Two battery blocks of 3 kg must slide out of a rover's rear door as one unit. The datum is the unit's middle at shelf height, x across and y to the rear. Each block is 167 (x) × 181 (y) × 77 high, and they stand base to base at x = 0. Foam pads that work at 7 mm thickness go before, behind and on top of them; the end pads press 61 mm up. Two straps cross the top at x ±84, undersides at 86, with screws at y ±109.5. The shelves lie outside x ±130, with headed buttons (9 mm neck, 2.3 mm gap) at x ±152, y -113 and M5 threads at x ±152, y 113. A fuse (M4 at x -115 and -55) and a connector (M4 at x -4.5 and 14.5) sit on the rear, 25 up. The door opening is 352 wide. A bump throws the blocks forward with 670 N. Two a year.

I bend it from one 2 mm 5052 blank. The floor is 343 wide, with 20 mm side lips just outside the blocks, and passes the 352 mm door.

The end walls stand 7 mm off the blocks, for the pads. Alone, the front wall would take 670 × 59 = 40 N m across 270 × 2 mm, or 220 MPa, which is over this sheet's yield of some 190. So both walls end in 18 mm lips at strap height with pressed-in nuts. The straps tie the lips together, and each wall takes about half.

Beside the walls the floor runs on to y ±123 as four ears. The front pair have 9.5 mm slots with flared mouths that find the buttons by themselves; the rear pair have 6 mm holes for two screws, within reach of the door. Fuse and connector go on the rear wall for the same reason. The side lips are bent first, then the walls' lips, then the walls.

The model, in CadQuery:

```python
"""Battery tray. A drawer for both blocks. Its front ears slide under two buttons; with two screws out and the plug pulled, it comes out of the rear door."""

import cadquery as cq

CLEAR = {3: 3.4, 4: 4.5, 5: 5.5, 6: 6.6, 8: 9, 10: 11}
CLINCH_HOLE = {3: 4.2, 4: 5.4, 5: 6.4, 6: 8.7}
PANEL_T, PANEL_R = 2, 2
TRAY_Z = 245
TRAY_TOP = TRAY_Z + PANEL_T
BATTERY = (181, 77, 167)
PAD_GAP = 7
DRAWER_L, DRAWER_LIP, DRAWER_WALL_W, DRAWER_WALL_LIP, DRAWER_SCREW = 246, 20, 270, 18, (152, 113)
DRAWER_WALL_Y = BATTERY[0] / 2 + PAD_GAP + PANEL_T
BUTTON_NECK = 9
STRAP_X = 84
STRAP_SCREW_Y = DRAWER_WALL_Y + 10
STRAP_Z = TRAY_TOP + BATTERY[1] + PAD_GAP
FUSE_X, CONNECTOR_X, WALL_UNIT_RISE = -85, 5, 25  # on the drawer's rear wall
CONNECTOR_SCREW = 9.5
EAR_SCREW = 30

BUTTON_HOLES, DRAWER_HOLES = [[(sx * DRAWER_SCREW[0], sy * DRAWER_SCREW[1]) for sx in (-1, 1)] for sy in (-1, 1)]
FUSE_EARS = [(FUSE_X + s * EAR_SCREW, 0) for s in (-1, 1)]
CONNECTOR_EARS = [(CONNECTOR_X + s * CONNECTOR_SCREW, 0) for s in (-1, 1)]

side, top = BATTERY[2] + 0.5 + PANEL_T + PANEL_R, STRAP_Z - TRAY_Z - PANEL_T
root = DRAWER_WALL_Y - 2 * (PANEL_T + PANEL_R)  # where the reliefs beside the walls end
bend = PANEL_R + PANEL_T  # outside radius

# floor with its side lips
inside = (
    cq.Workplane("XY", origin=(0, 0, PANEL_T))
    .box(2 * (side - PANEL_T), DRAWER_L, DRAWER_LIP, centered=(True, True, False))
    .edges("|Y and <Z")
    .fillet(PANEL_R)
)
tray = (
    cq.Workplane("XY")
    .box(2 * side, DRAWER_L, DRAWER_LIP, centered=(True, True, False))
    .edges("|Y and <Z")
    .fillet(bend)
    .cut(inside)
)
reliefs = (
    cq.Workplane("XY")
    .pushPoints([(0, s * (root + DRAWER_L / 2)) for s in (-1, 1)])
    .box(DRAWER_WALL_W + 2 * PANEL_T, DRAWER_L, 3 * PANEL_T)
)
tray = tray.cut(reliefs)

# front and rear walls
wall = (
    cq.Workplane("YZ")
    .moveTo(root, 0)
    .lineTo(DRAWER_WALL_Y - bend, 0)
    .tangentArcPoint((bend, bend))
    .lineTo(DRAWER_WALL_Y, top - PANEL_R)
    .tangentArcPoint((PANEL_R, PANEL_R))
    .lineTo(DRAWER_WALL_Y + DRAWER_WALL_LIP, top)
    .lineTo(DRAWER_WALL_Y + DRAWER_WALL_LIP, top + PANEL_T)
    .lineTo(DRAWER_WALL_Y + PANEL_R, top + PANEL_T)
    .tangentArcPoint((-bend, -bend))
    .lineTo(DRAWER_WALL_Y - PANEL_T, bend)
    .tangentArcPoint((-PANEL_R, -PANEL_R))
    .lineTo(root, PANEL_T)
    .close()
    .extrude(DRAWER_WALL_W / 2, both=True)
)
tray = tray.union(wall).union(wall.mirror("XZ"))

# forks with a lead-in
r, mouth = BUTTON_NECK / 2 + 0.25, DRAWER_SCREW[1] - DRAWER_L / 2
fork = (
    cq.Workplane("XY")
    .moveTo(r, 0)
    .threePointArc((0, r), (-r, 0))
    .lineTo(-r, mouth / 2)
    .lineTo(-r - 2, mouth)
    .lineTo(r + 2, mouth)
    .lineTo(r, mouth / 2)
    .close()
    .extrude(PANEL_T)
)
for x, y in BUTTON_HOLES:
    tray = tray.cut(fork.translate((x, y, 0)))

screw_holes = cq.Workplane("XY").pushPoints(DRAWER_HOLES).circle((CLEAR[5] + 0.5) / 2).extrude(PANEL_T)
strap_holes = (
    cq.Workplane("XY", origin=(0, 0, top))
    .rarray(2 * STRAP_X, 2 * STRAP_SCREW_Y, 2, 2)
    .circle(CLINCH_HOLE[5] / 2)
    .extrude(PANEL_T)
)
ear_holes = (
    cq.Workplane("XZ", origin=(0, DRAWER_WALL_Y, WALL_UNIT_RISE))
    .pushPoints(FUSE_EARS + CONNECTOR_EARS)
    .circle(CLINCH_HOLE[4] / 2)
    .extrude(PANEL_T)
)

result = tray.cut(screw_holes).cut(strap_holes).cut(ear_holes)
```
